- Houses two gears behind a robot's wrist and bears the end of the driving one.
- Datum: the wrist's rear face, on the driven axis. x points to the driving axis, 54 away.
- The wrist's face reaches from x -33 to 85, y ±33. It has M4 threads at x -27 and 79, y ±27, and 4 mm dowels at (27, 25) and (17, -29).
- Gears: 57 across their tips, 2 to 19 mm behind the face.
- A 25 × 37 × 7 bearing, already pressed on the driving gear, lies 21 to 28 behind it. The case slides over it.
- The driven spindle, 25 across, ends at 22.5. A slip ring's fixed capsule, 12.5 across, comes out of it to 33.5 and must be held.
- Two leads come through at (27, -24) and go to the slip ring.
- A flat cover closes the back.
- Torque 35 Nm. Spray.
- 10 a year.

35 Nm on a 27 mm pitch radius pushes the gears apart and sideways with 1.4 kN, so the end bearing must stay in line. At ten a year the case is milled from one block of 6061-T6, 118 × 66 × 34 mm, and two through dowel holes place it on the wrist.

From the front, two overlapping bores of 59 mm and 21 deep leave 1 mm round the gears. The outer end wall is then only 1.5 mm, so the bearing's load goes forward mainly through the side walls, which keep 3.5 mm or more.

The bearing's seat is 37 mm with no interference, and 7.2 deep, so the case slides on.

A 26 mm recess clears the spindle. Behind it, the slip ring is glued into a 12.6 mm hole in a 3 mm web; with 0.1 mm of play, the hole alone would let it turn.

The leads pass through a 7 mm hole in the corner between the two bores. A channel milled from the back takes them to the slip ring, where the cover shuts them in.

CAD program (CadQuery, mm):

```python
"""Gear case. The wrist's rear face lies at z = -70, with the driven axis on z; the case runs back from there to z = -104."""

from math import acos, atan2, cos, degrees, dist, radians, sin
import cadquery as cq


def polar(radius, angle, centre=(0, 0)):
    return centre[0] + radius * cos(radians(angle)), centre[1] + radius * sin(radians(angle))


def grid(first, second):
    return [(a, b) for a in first for b in second]


def both(value, middle=0):
    return middle - value, middle + value


def heading(start, end):
    return degrees(atan2(end[1] - start[1], end[0] - start[0]))


CLEAR = {3: 3.4, 4: 4.5, 5: 5.5, 6: 6.6, 8: 9, 10: 11, 12: 12.5}
BEARINGS = {688: (8, 10.6, 16, 5), 6002: (15, 20.4, 32, 9), 6004: (20, 27, 42, 12), 6205: (25, 33.6, 52, 15), 6800: (10, 12.9, 19, 5), 6805: (25, 28.8, 37, 7), 6806: (30, 33.6, 42, 7), 6808: (40, 43.8, 52, 7)}  # bore, inner ring, outside, width
LEAD_IN = 0.5
END_FLOAT = 0.2  # of a shaft that two bearings locate, one each way
BOX_HALF, BOX_LENGTH, STOREY, BOX_DEPTH = 33, (-70, 62), 54, 85
ROLL_MODULE, ROLL_TEETH, ROLL_FACE = 1.5, 36, (-89, -72)
GEAR_COVER_SCREWS = grid((-27, 79), both(27))
GEAR_CASE_BACK = -104
LEAD_WAY = (27, -24)
SLIP_RING = (12.5, 33.5)
CASE_DOWELS = [(27, 25), (17, -29)]


def level(z):
    return cq.Workplane("XY", origin=(0, 0, z))


def channel(first, second, start, end):
    """A slab whose edge is laid round two circles (x, y, radius)."""
    (*a, ra), (*b, rb) = first, second
    way = heading(a, b)
    side = degrees(acos((ra - rb) / dist(a, b)))
    return (
        level(start)
        .moveTo(*polar(ra, way + side, a))
        .threePointArc(polar(ra, way + 180, a), polar(ra, way - side, a))
        .lineTo(*polar(rb, way - side, b))
        .threePointArc(polar(rb, way, b), polar(rb, way + side, b))
        .close()
        .extrude(end - start)
    )


GEAR_FLOOR = ROLL_FACE[0] - 2
CASE_WEB = GEAR_CASE_BACK + 6

back, floor, room, (_, _, outside, width) = BOX_LENGTH[0], GEAR_FLOOR, ROLL_MODULE * (ROLL_TEETH / 2 + 1) + 1, BEARINGS[6805]

case = (
    level(GEAR_CASE_BACK)
    .center((BOX_DEPTH - BOX_HALF) / 2, 0)
    .rect(BOX_DEPTH + BOX_HALF, 2 * BOX_HALF)
    .extrude(back - GEAR_CASE_BACK)
    .edges("|Z")
    .fillet(3)
)

# It bears the pinion's outer end and holds the slip ring, whose leads pass beside the gears' room and behind its floor
case = case.cut(level(floor).circle(room).extrude(back - floor))
case = case.cut(level(floor).center(STOREY, 0).circle(room).extrude(back - floor))
case = case.cut(level(floor - 4).circle(26 / 2).extrude(4))

seat_depth = width + END_FLOAT
bearing_seat = (
    cq.Workplane("XZ", origin=(STOREY, 0, floor))
    .polyline([
        (0, 0),
        (outside / 2 + LEAD_IN, 0),
        (outside / 2, -LEAD_IN),  # H7: the case slides over the bearing
        (outside / 2, -seat_depth),
        (33 / 2, -seat_depth),
        (33 / 2, -width - 2),
        (0, -width - 2),
    ])
    .close()
    .revolve(360, (0, 0, 0), (0, 1, 0))
)
case = case.cut(bearing_seat)

case = case.cut(channel((0, 0, 10), (*LEAD_WAY, 6), GEAR_CASE_BACK, CASE_WEB))
case = case.cut(channel((*polar(22, heading((0, 0), LEAD_WAY)), 6), (*LEAD_WAY, 6), GEAR_CASE_BACK, floor - 3))
case = case.cut(level(CASE_WEB).circle((SLIP_RING[0] + 0.1) / 2).extrude(floor - 4 - CASE_WEB))
case = case.cut(level(floor - 3).center(*LEAD_WAY).circle(7 / 2).extrude(back - floor + 3))

case = (
    case.copyWorkplane(level(back))
    .pushPoints(CASE_DOWELS)
    .cskHole(4, 4 + 2 * LEAD_IN, 90)
    .copyWorkplane(level(back))
    .pushPoints(GEAR_COVER_SCREWS)
    .hole(CLEAR[4])
)

result = case
```
